For the lifting deck of a carrier, one per robot, 300 a year: the plate that guides the deck's posts and stops its rise.

Datum: the lift's centre and the floor. Six 20 mm posts rise through it at (146, ±40), and at the same pair turned by 120 and 240 degrees. Every second post runs in a flanged bush, 23 mm outside; the others run free. Three nuts, 36 mm across, on a radius of 146 at 0, 120 and 240 degrees, rise to a height of 262.

It stands on four pillars with M6 threads, tops at 258, at (70, ±119) and (-138, ±75). Stop screws push it up at (58, ±100) and (-115, ±75), 9 kN in all. Sideways it gets 0.8 kN.

A sheet cover lies flat on top, with M4 screws at (-150, ±60) and (105, ±85). A guard leaves 520 x 340 mm of room.

The cover lies flat on this piece, so it is a plain plate with nothing proud but the bushes. I take 6 mm 6061, 372 x 334 mm, laser-cut. It is light, and thick enough for the cover's M4 threads.

All six post holes are 23 mm. Three are bush seats, and the other posts pass with 1.5 mm all round. The seats are reamed, since the cut edge is too rough for a press fit. Holes of 40 mm let the nuts rise into the plate with 2 mm to spare. A 150 mm hole in the middle saves about 0.3 kg.

The pillar screws are countersunk for the cover's sake.

Each stop screw pushes only about 23 mm from a pillar. I estimate 130 MPa there, against a yield of 240, to be tested.

The model, in build123d:

```python
"""Guide plate. Its underside is drawn at z = 0, which lies 258 mm above the floor."""

from math import cos, radians, sin, tan
from build123d import *

SIDES = (-1, 1)  # left and right, or front and rear
ON_BASE = (Align.CENTER, Align.CENTER, Align.MIN)
CLEAR = {3: 3.4, 4: 4.5, 5: 5.5, 6: 6.6, 8: 9.0}
POST_SPREAD = 40
MODULE = 2
WHEEL_TEETH = 120
PINION_TEETH = 26
JACK_R = MODULE * (WHEEL_TEETH + PINION_TEETH) / 2
JACK_ANGLES = (0, 120, 240)
NUT_D = 36
CARRIER_HOLE_D = 150
GUIDE_T = 6
GUIDE_BUSH = (23, 16.5, 30, 1.5)
GUIDE_SIZE = (372, 334)
PILLARS = [(x, side * y) for x, y in ((70, 119), (-138, 75)) for side in SIDES]
LID_SCREWS = [(-150, -60), (-150, 60), (105, -85), (105, 85)]


def polar(r, angle):
    return r * cos(radians(angle)), r * sin(radians(angle))


def moved(points, place):
    return [tuple((place * Pos(*p)).position)[:2] for p in points]


def countersink(d, places, angle=90):
    with Locations(*[place * Rot(180, 0, 0) for place in places]):
        Cone(d / 2, 0, d / 2 / tan(radians(angle / 2)), align=ON_BASE, mode=Mode.SUBTRACT)


def on_top(points, z):
    return [Pos(x, y, z) for x, y in points]


def holes(d, points):
    """Round holes in the sketch in hand."""
    with Locations(*points):
        Circle(d / 2, mode=Mode.SUBTRACT)


JACKS = [Pos(*polar(JACK_R, a)) * Rot(0, 0, a) for a in JACK_ANGLES]
JACK_POINTS = [polar(JACK_R, a) for a in JACK_ANGLES]
POSTS = [p for jack in JACKS for p in moved([(0, -POST_SPREAD), (0, POST_SPREAD)], jack)]

with BuildPart() as plate:
    with BuildSketch():
        RectangleRounded(*GUIDE_SIZE, 30)
        holes(CARRIER_HOLE_D, [(0, 0)])
        holes(NUT_D + 4, JACK_POINTS)
        holes(GUIDE_BUSH[0], POSTS)
        holes(CLEAR[6], PILLARS)
        holes(4, LID_SCREWS)
    extrude(amount=GUIDE_T)
    countersink(13.6, on_top(PILLARS, GUIDE_T))

result = plate.part
```
